End piece of a linear guide's carriage. It lifts 2.381 mm balls off the rail and turns them into the return bores, in both directions of travel.

Datum: the steel body's end face; heights from the bed, widths from the middle.
- Rail: 12 x 8 mm. Grooves of about 1.26 mm radius at ±6.2 mm, 5.8 mm high, each with a slot 0.9 mm high reaching in to ±4.2 mm.
- Body: return bores at ±11.0 mm, 5.8 mm high; locating holes 1.5 mm across and 1.5 mm deep at ±11.2 mm, 10.1 mm high.
- Inner guide: plate 1.2 mm thick above 8.3 mm; half-rounds of 1.5 mm radius about ±8.6 mm, from 4.2 to 8.3 mm high.
- M2 x 8 screws at ±7.6 mm, 10.1 mm high. They also pass 0.4 mm of steel and must enter the body 2.5 to 2.8 mm.
- Grease hole in the middle, 10.1 mm high.
- A 0.5 mm wire at ±4.65 mm, 5.8 mm high, hooks outward over the outer face: 1.6 mm leg, then a 45° barb. It must end flush.
- Room: 27 mm wide, 3 to 13 mm high.
- 200,000 a year; no tools with slides.

The screws settle the thickness: 8 - 0.4 - 5 leaves 2.6 mm in the steel. Behind the turns, which reach 3.8 mm deep, 1.2 mm of wall remains, but only about 0.4 mm where the wire beds dip.

Unfilled acetal runs easily under the balls and fills fine points when injection moulded. Ball channels and pins face the body; wire beds and coring face outward. Everything draws along the rail, with 0.5° of draft on the outside.

The channels are 2.8 mm across on a 2.4 mm radius, wider than the balls. A solid scoop of 1 mm radius stands in each rail groove. Its point, 0.5 mm high, reaches into the slot beneath the oncoming balls, and the wire lies on its back.

Two 1.55 mm pins press into the body's 1.5 mm holes and locate the cap. A 1.2 mm rebate takes the guide plate. Four pockets, 2.5 mm deep, keep the walls round the screws near 1 mm. The hook beds are 0.6 mm wide and open outward, so each hook snaps in over the outer face.

The part in build123d (millimetres):

```python
"""Return cap. x runs across from the middle, y up from the bed, z outward from the body's end face."""

from build123d import *

RAIL_W = 12
SLOT_X = 4.2
RACE_X, RACE_Z = 6.2, 5.8  # centre of the loaded row
TURN_R = 2.4
TURN_D = 2.8
TURN_X = RACE_X + TURN_R
BODY_W = 27
BODY_TOP = 13
CEILING = 8.3
CHANNEL_R = 0.5
SCREW_X, SCREW_Z = 7.6, 10.1
SCREW_HOLE_D = 2.2
CAP_W, CAP_T, CAP_TOP, CAP_BOTTOM, DRAFT = 26.6, 5, 12.6, 3.3, 0.5
CORNER_W, CORNER_H, CAP_EDGE = 1.4, 2.2, 0.4
PLATE_T = 1.2
CAP_GAP, SEAT_PLAY = 0.3, 0.1  # to the rail and round the return guides
GUIDE_R, GUIDE_BOTTOM = 1.5, 4.2  # half-round return guides
SCOOP_R, SCOOP_ROOT, SCOOP_SLANT = 1, 2.7, 30  # solid scoops in the rail's grooves
TOOTH_W, TOOTH_TIP = 0.5, 1.4  # a scoop's point reaches into the rail's slot, under the oncoming balls
PIN_X, PIN_D, PIN_L, PIN_LEAD = 11.2, 1.55, 1.2, 0.2  # the cap's pins pass the plate and press into the body
POCKETS, POCKET_H, POCKET_DEPTH = [(3.6, 3.6), (10.9, 2)], 2, 2.5  # coring, as (x, width)
OIL_D = 1.6
WIRE_D, WIRE_X, WIRE_BEND_R, BED_W = 0.5, 4.65, 0.75, 0.6
HOOK_LEG, BARB_ANGLE, BARB_L = 1.6, 45, 0.3
WIRE_REACH = CAP_T - WIRE_D / 2 - WIRE_BEND_R  # straight beyond the body
ON_BASE = (Align.CENTER, Align.MIN)
UPRIGHT = (Align.CENTER, Align.CENTER, Align.MIN)


def pair(x, z):
    return [(-x, z), (x, z)]


def end_outline():
    """The cap's outline at its outer face."""
    with BuildSketch() as outline:
        with BuildLine():
            half = CAP_W / 2
            Polyline((0, CAP_BOTTOM), (half - CAP_EDGE, CAP_BOTTOM), (half, CAP_BOTTOM + CAP_EDGE),
                     (half, CAP_TOP - CORNER_H), (half - CORNER_W, CAP_TOP), (0, CAP_TOP))
            mirror(about=Plane.YZ)
        make_face()
    return outline.sketch


def end_holes():
    """The holes for the two screws and the grease."""
    with BuildSketch() as holes:
        with Locations(pair(SCREW_X, SCREW_Z)):
            Circle(SCREW_HOLE_D / 2)
        with Locations((0, SCREW_Z)):
            Circle(OIL_D / 2)
    return holes.sketch


def half_round(section):
    """A section, drawn out from the axis of the right-hand turn, swept through both turns."""
    with BuildPart() as turns:
        with BuildSketch(Plane.XY.shift_origin((TURN_X, 0, 0))):
            add(section)
        revolve(axis=Axis((TURN_X, 0, 0), (0, -1, 0)), revolution_arc=180)
        mirror(about=Plane.YZ)
    return turns.part


def wire_end(inside=0):
    """The wire's centre line from the body's end, or a line so far inside its bends: run, hook and barb."""
    with BuildLine() as line:
        run = Line((WIRE_X + inside, 0), (WIRE_X + inside, WIRE_REACH))
        heel = JernArc(run @ 1, run % 1, WIRE_BEND_R - inside, -90)
        leg = PolarLine(heel @ 1, HOOK_LEG, 0)
        bend = JernArc(leg @ 1, leg % 1, WIRE_BEND_R - inside, -BARB_ANGLE)
        PolarLine(bend @ 1, BARB_L, -BARB_ANGLE)
    return line.wire()


def scoops():
    """Each fills a groove of the rail and slants down to a point, on whose back the wire lies."""
    with BuildPart() as both:
        with BuildSketch(Plane.XY.offset(CAP_T)), Locations((RACE_X, RACE_Z)):
            Circle(SCOOP_R)
        extrude(amount=-CAP_T, taper=DRAFT)
        split(bisect_by=Plane(Pos(RACE_X, 0, SCOOP_ROOT) * Rot(Y=-SCOOP_SLANT)))
        with BuildSketch(Plane.XY.offset(CAP_T)), Locations((RACE_X, RACE_Z)):
            Rectangle(RACE_X - WIRE_X - WIRE_D / 2, TOOTH_W, align=(Align.MAX, Align.CENTER))
        extrude(amount=TOOTH_TIP - CAP_T)
        mirror(about=Plane.YZ)
    return both.part


def cap_hollows():
    """What is sunk in the cap's outer face: the beds of the wires' hooks, and the coring."""
    floor = wire_end(WIRE_D / 2)
    tip = floor @ 1
    with BuildPart() as hollows:
        with BuildSketch(Plane.XZ.offset(-RACE_Z)):
            with BuildLine():
                add(floor)
                Polyline(tip, (tip.X + WIRE_D, tip.Y), (tip.X + WIRE_D, CAP_T), (SLOT_X, CAP_T), (SLOT_X, 0), floor @ 0)
            make_face()
        extrude(amount=BED_W / 2, both=True)
        mirror(about=Plane.YZ)
        with BuildSketch(Plane.XY.offset(CAP_T)):
            for x, width in POCKETS:
                with Locations(pair(x, SCREW_Z)):
                    RectangleRounded(width, POCKET_H, CAP_EDGE)
        extrude(amount=-POCKET_DEPTH)
    return hollows.part


with BuildSketch() as turn:  # the ball channel and the seat of the return guide
    with Locations((TURN_R, RACE_Z)):
        Circle(TURN_D / 2)
        Rectangle(TURN_R, TURN_D, align=(Align.MAX, Align.CENTER))
    with Locations((0, GUIDE_BOTTOM - SEAT_PLAY)):
        Rectangle(GUIDE_R + SEAT_PLAY, CEILING - GUIDE_BOTTOM + 2 * SEAT_PLAY, align=Align.MIN)
with BuildPart() as cap:
    with BuildSketch(Plane.XY.offset(CAP_T)):
        add(end_outline())
        RectangleRounded(RAIL_W + 2 * CAP_GAP, 2 * CEILING, CHANNEL_R, mode=Mode.SUBTRACT)
    extrude(amount=-CAP_T, taper=DRAFT)
    add(scoops())
    with BuildSketch(), Locations((0, CEILING)):  # rebate for the guide plate
        Rectangle(BODY_W, BODY_TOP, align=ON_BASE)
    extrude(amount=PLATE_T, mode=Mode.SUBTRACT)
    with Locations((0, 0, -PIN_L)), Locations(pair(PIN_X, SCREW_Z)):
        Cylinder(PIN_D / 2, PIN_L + PLATE_T, align=UPRIGHT)
    chamfer(cap.edges().group_by(Axis.Z)[0], PIN_LEAD)
    with BuildSketch():
        add(end_holes())
    extrude(amount=CAP_T, mode=Mode.SUBTRACT)
    add([half_round(turn.sketch), cap_hollows()], mode=Mode.SUBTRACT)

result = cap.part
```
